- Job: hold two lenses at their set distance in a laser cutting head. A threaded ring above the upper lens clamps the whole stack.
- Both lenses are 30 mm across. Their domed sides face each other, rise up to 1.9 mm and reach out to 26 mm diameter; outside that each has a flat land.
- With the lower land as datum, the upper land lies 39.8 mm above it.
- The stack slides into a 30.1 mm bore in an aluminium body.
- The beam between the lenses is up to 24 mm across, at 1.5 kW. Stray light must not be thrown back into it.
- The body warms and cools with the laser, and the clamping should stay even.
- Needed: 200 a year.

Only the lenses' flat lands may be touched, so the spacer is a plain tube that bears between 27 and 30 mm diameter. The 27 mm bore clears the domes by 0.5 mm all round and the beam by 1.5 mm. The outside has 0.1 mm of play in the body's bore and keeps the tube upright.

Its length is the distance between the lands, 39.8 mm. The two ends must be parallel, or the lenses would tilt. Drawn tube of 30 mm can be 0.1 mm or more over size or out of round, and would then jam in the body's bore. I therefore start from 32 mm tube with a 3 mm wall, and turn the outside, the bore and the ends on a lathe. The outside is held between 29.95 and 30 mm, measured after anodising.

The material follows the body: aluminium 6061 grows with heat at the same rate, so the clamping hardly changes as the head warms. Black anodising takes up stray light, but the colour must be an inorganic one, as organic blacks reflect much of the laser's near infrared.

CAD program (OpenSCAD, mm):

```openscad
// Lens spacer, upright as in the head: the lower lens's land is at z = -47.4, the upper one's at z = -7.6.

$fn = 96;
eps = 0.01;

NOZZLE_TIP = -198;
OPTIC = 30;
GLASS_THICK = 5;
LENS_EDGE = 3;
SILICA = 1.45;
FIBRE_END = 92;
COLLIMATOR = [100, 1.9];  // focal length and crown
FOCUS_LENS = [150, 1.26];

function back_focus(lens) = lens[0] - (LENS_EDGE + lens[1]) / SILICA;
function tenths(z) = round(z * 10) / 10;

COLLIMATOR_Z = tenths(FIBRE_END - back_focus(COLLIMATOR));
FOCUS_LENS_Z = tenths(NOZZLE_TIP - 1 + back_focus(FOCUS_LENS) + GLASS_THICK * (1 - 1 / SILICA));

module sleeve(bore, outside, z0, z1) {
    translate([0, 0, z0])
        difference() {
            cylinder(d = outside, h = z1 - z0);
            translate([0, 0, -eps])
                cylinder(d = bore, h = z1 - z0 + 2 * eps);
        }
}

sleeve(27, OPTIC, FOCUS_LENS_Z + LENS_EDGE, COLLIMATOR_Z - LENS_EDGE);
```
